A glass lifter's pads are gripped and released by sliding this piece along a fixed 15.9 mm spool. Distances run from its home stop, a flat bracket face, in the release direction.

The spool has twelve 1.5 mm holes to the pads at 16 mm and four 3 mm holes to the vacuum source at 31 mm. At home both must be joined. They must stay joined for the first 5 mm of travel; by 13 mm the pads must be open to the air and the source shut. Travel ends at 16 mm, against a 24 mm collar on the spool that starts at 57 mm.

Over the collar lies a flat spring leaf, 10 mm wide and 0.6 mm thick, its tip at 58.9 mm and, at the middle of its width, 16.3 mm from the axis. It must block the slide until a finger presses it down, and must also block if the valve is left half closed. Seals are 16 x 2.5 mm O-rings. Wet, gritty hands; 300 a year.

Three O-rings do the switching. Two of them, at 10.5 and 36.4 mm from the stop, enclose a 19 mm chamber that joins both sets of holes at home. Pads and source part after 5.6 mm of travel. The third ring, at 4 mm, passes the pad holes by 12 mm and opens them to air, while the source stays shut in the chamber. The grooves are 20.1 mm across, which squeezes the rings by about 16%.

The far end is a skirt, bored to 29.5 mm to pass over collar and pressed leaf; its floor meets the collar after 16 mm. Two steps in its mouth catch the leaf: one at 2.4 mm from home, behind a rim that traps the tip, and one at 7 mm, before the pads grip.

It is turned from 6061 bar, with bore, chamber and grooves in one chucking so that the seals run true. At 38 mm across it fits the fingers, and anodising protects it from wet and grit.

The model, in CadQuery:

```python
"""Valve sleeve, along Z: the home stop is at z = 45, and release runs from there toward -Z.

Its chamber joins both sets of the spool's holes to grip; slid to release, it shuts the source and uncovers the pads' holes.
"""

import cadquery as cq

VALVE_SPAN = 45
SPOOL_D = 16
SLEEVE_D, SLEEVE_L, SKIRT_D, SKIRT_L = 38, 58, 29.5, 17
RIM_D, RIM_L, STEP_D, STEP_L = 35.4, 1.5, 32, 6
SLEEVE_START = VALVE_SPAN - SLEEVE_L
SEALS_AT, SEAL_GROOVE_D, SEAL_GROOVE_W = (8.6, 34.5, 41), 20.1, 3.2  # O-rings 16 x 2.5
CHAMBER, CHAMBER_D = (11.5, 31.5), 19


def stepped(start, *steps, lead=0.5):
    """Outline (radius, z) of a turned face from steps of (diameter, where it ends), chamfered at both ends; a bore takes a negative lead."""
    points, z = [], start
    for d, end in steps:
        points += [(d / 2, z), (d / 2, end)]
        z = end
    first, last = points[0][0], points[-1][0]
    return [(first - lead, start), (first, start + abs(lead)), *points[1:-1], (last, z - abs(lead)), (last - lead, z)]


def half_section(outside, bore):
    """The face that is revolved about Z."""
    return cq.Workplane("XZ").polyline([*outside, *reversed(bore)]).close()


SLEEVE = (stepped(SLEEVE_START, (SLEEVE_D, VALVE_SPAN), lead=0.4),
          stepped(SLEEVE_START, (RIM_D, SLEEVE_START + RIM_L), (STEP_D, SLEEVE_START + STEP_L), (SKIRT_D, SLEEVE_START + SKIRT_L), (SPOOL_D, VALVE_SPAN), lead=-0.3))
SLEEVE_GROOVES = [(CHAMBER_D, *CHAMBER), *((SEAL_GROOVE_D, z - SEAL_GROOVE_W / 2, z + SEAL_GROOVE_W / 2) for z in SEALS_AT)]

sleeve = half_section(*SLEEVE).revolve(360, (0, 0, 0), (0, 1, 0))
for d, start, end in SLEEVE_GROOVES:
    sleeve = sleeve.cut(cq.Workplane("XY", origin=(0, 0, start)).circle(d / 2).extrude(end - start))

result = sleeve
```
